The rudder of a small flying robot turns on an upright 3 mm screw, and this part is its foot. Heights count from the elevator's mid-plane, distances from the screw's axis. The part turns between a nut's face at 6.5 mm and the screw head at 20.1 mm, 28 degrees each way, on two bronze bushes 4.53 mm across and 4.4 mm long. Two 2 mm carbon rods carry the fin behind it. One runs level at 11 mm height; the other starts 7 mm behind the axis at 14 mm height and rises at 34.7 degrees. A 1 mm wire with a Z-bend drives the part, 17.25 mm to the left of the axis and centred at 14.7 mm height, with about 5 N in flight, or up to 45 N if the fin is blocked. Five a year.

Rods at two angles, an upright bore and a side arm meet in one small piece; sintered PA12 makes it at once, with no tool for five a year.

The hub is 8 mm across and 13.4 mm high, which leaves 0.2 mm of end play between nut and screw head. A bush sits in each end, as far apart as the hub allows, in 4.8 mm seats that leave room to glue both in line on a mandrel.

Behind the hub a 5 mm thick blade forks along the rods. The level one is held over 21 mm and the rising one over about 19, in 2.3 mm sockets.

The arm is 1.6 mm thick, so that the wire's Z-bend fits through it, and widens evenly from 4.5 mm at the wire's hole to 9 mm at the hub. In flight, 5 N at 13 mm from the hub makes 3 MPa there, and the 45 N of a blocked fin makes 28 MPa, where PA12 bears about 48. An arm 4.5 mm wide all along would see about 110 MPa from a blocked fin, and break. As the hub is only 8 mm across, the arm closes round it in a collar of 9 mm. Its 1.3 mm hole is countersunk from both sides to a 0.6 mm land, so that the bend can be rocked through. Thread the wire while the rudder is still loose.

CAD program (OpenSCAD, mm):

```openscad
// Rudder root. A hub with a bronze bush in each end, a blade for the two rods and an arm for the push wire.

$fn = 96;
eps = 0.01;

PLATE = 1.5;
PRINT_PLAY = 0.3;  // on the diameter or width of a printed seat, bonded or loose
M3_PRINTED = 3 + PRINT_PLAY;
BUSH_D = 4.5;
ROCKER_LEG = 4.4;
ROD_D = 2;
MICRO_SERVO = [23.5, 8, 17];
MICRO_SHAFT = 5.5;
MICRO_TAB_Z = 12;
MICRO_HORN_Z = 5.5;
MICRO_HORN_T = 1.6;
MICRO_HORN_ARM = 11;
YOKE_T = 7;
// the hub's ends stand 0.1 clear of the nut below and the screw head above
RUDDER_Z = 6.6;
RUDDER_HUB_TOP = 20;
RUDDER_HUB = 8;
RUDDER_BLADE = [28, 5];
FIN_FOOT = [-7, 14];
FIN_TOP = [-296, 214];
FIN_TAIL = [-365, 11];
WIRE_D = 1;
WIRE_LAND = 0.6;  // the wire's hole is countersunk down to this, so that a Z-bend rocks through

MICRO_MIDDLE = MICRO_SERVO[0] / 2 - MICRO_SHAFT;  // the case's middle from the shaft
RUDDER_TOP = YOKE_T / 2 + PLATE + MICRO_SERVO[2] - MICRO_TAB_Z + MICRO_HORN_Z;  // level with the servo's horn
RUDDER_ARM = MICRO_MIDDLE + MICRO_HORN_ARM;
// half the arm's width at the wire's hole, and at the hub, where a blocked fin bends it most
ARM_TIP = 4.5 / 2;
ARM_FOOT = 9 / 2;

function unit(v) = v / norm(v);

// The arc of radius r that rounds corner p between its neighbours a and b.
function arc(a, p, b, r, steps = 24) =
    let (
        u = unit(a - p),
        v = unit(b - p),
        w = unit(u + v),
        half = acos(u * v) / 2,
        centre = p + w * r / sin(half),
        middle = atan2(-w[1], -w[0]),
        sweep = -sign(cross(u, v)) * (180 - 2 * half)
    )
    [for (i = [0 : steps])
        let (t = middle + sweep * (i / steps - 0.5))
        centre + r * [cos(t), sin(t)]];

// The points of a ring of corners [x, y, radius].
function outline(corners) =
    let (n = len(corners), p = [for (c = corners) [c[0], c[1]]])
    [for (k = [0 : n - 1])
        each (corners[k][2] > 0
            ? arc(p[(k + n - 1) % n], p[k], p[(k + 1) % n], corners[k][2])
            : [p[k]])];

// The room of a hole for the push wire, countersunk from both sides; z = 0 is its middle.
module wire_eye(d) {
    sunk = (MICRO_HORN_T - WIRE_LAND) / 2;
    top = MICRO_HORN_T / 2;
    rotate_extrude()
        polygon([
            [0, -top - eps], [d / 2 + sunk, -top - eps], [d / 2 + sunk, -top],
            [d / 2, -WIRE_LAND / 2], [d / 2, WIRE_LAND / 2],
            [d / 2 + sunk, top], [d / 2 + sunk, top + eps], [0, top + eps]
        ]);
}

module hub() {
    translate([0, 0, RUDDER_Z])
        cylinder(d = RUDDER_HUB, h = RUDDER_HUB_TOP - RUDDER_Z);
}

module blade() {
    length = RUDDER_BLADE[0];
    thickness = RUDDER_BLADE[1];
    rotate([90, 0, 0])
        linear_extrude(thickness, center = true)
            polygon(outline([
                [-2, RUDDER_Z, 0],
                [-3.5, RUDDER_TOP - 1, 0],
                [-5, RUDDER_TOP, 0],
                [-21, 27, 1],
                [-24, 23, 0],
                [-17, FIN_TAIL[1] + 5, 2],
                [-length, FIN_TAIL[1] + 2.5, 1],
                [-length, RUDDER_Z, 0]
            ]));
}

// the arm's foot is wider than the hub, and closes round it in a collar
module arm() {
    translate([0, 0, RUDDER_TOP - MICRO_HORN_T])
        linear_extrude(MICRO_HORN_T) {
            circle(ARM_FOOT);
            polygon([
                [-ARM_FOOT, 0], [ARM_FOOT, 0],
                [ARM_FOOT, RUDDER_HUB / 2], [ARM_TIP, RUDDER_ARM],
                [-ARM_TIP, RUDDER_ARM], [-ARM_FOOT, RUDDER_HUB / 2]
            ]);
            translate([0, RUDDER_ARM]) circle(ARM_TIP);
        }
}

// bonded in line on a mandrel
module bushes() {
    for (z = [RUDDER_Z - eps, RUDDER_HUB_TOP - ROCKER_LEG])
        translate([0, 0, z])
            cylinder(d = BUSH_D + PRINT_PLAY, h = ROCKER_LEG + eps);
}

module rod() {
    cylinder(d = ROD_D + PRINT_PLAY, h = 40);
}

difference() {
    union() {
        hub();
        blade();
        arm();
    }
    translate([0, RUDDER_ARM, RUDDER_TOP - MICRO_HORN_T / 2])
        wire_eye(WIRE_D + PRINT_PLAY);
    bushes();
    cylinder(d = M3_PRINTED, h = 2 * RUDDER_HUB_TOP, center = true);

    // the fin's spar and keel
    translate([FIN_FOOT[0], 0, FIN_FOOT[1]])
        rotate([0, atan2(FIN_TOP[0] - FIN_FOOT[0], FIN_TOP[1] - FIN_FOOT[1]), 0])
            rod();
    translate([FIN_FOOT[0], 0, FIN_TAIL[1]])
        rotate([0, -90, 0])
            rod();
}
```
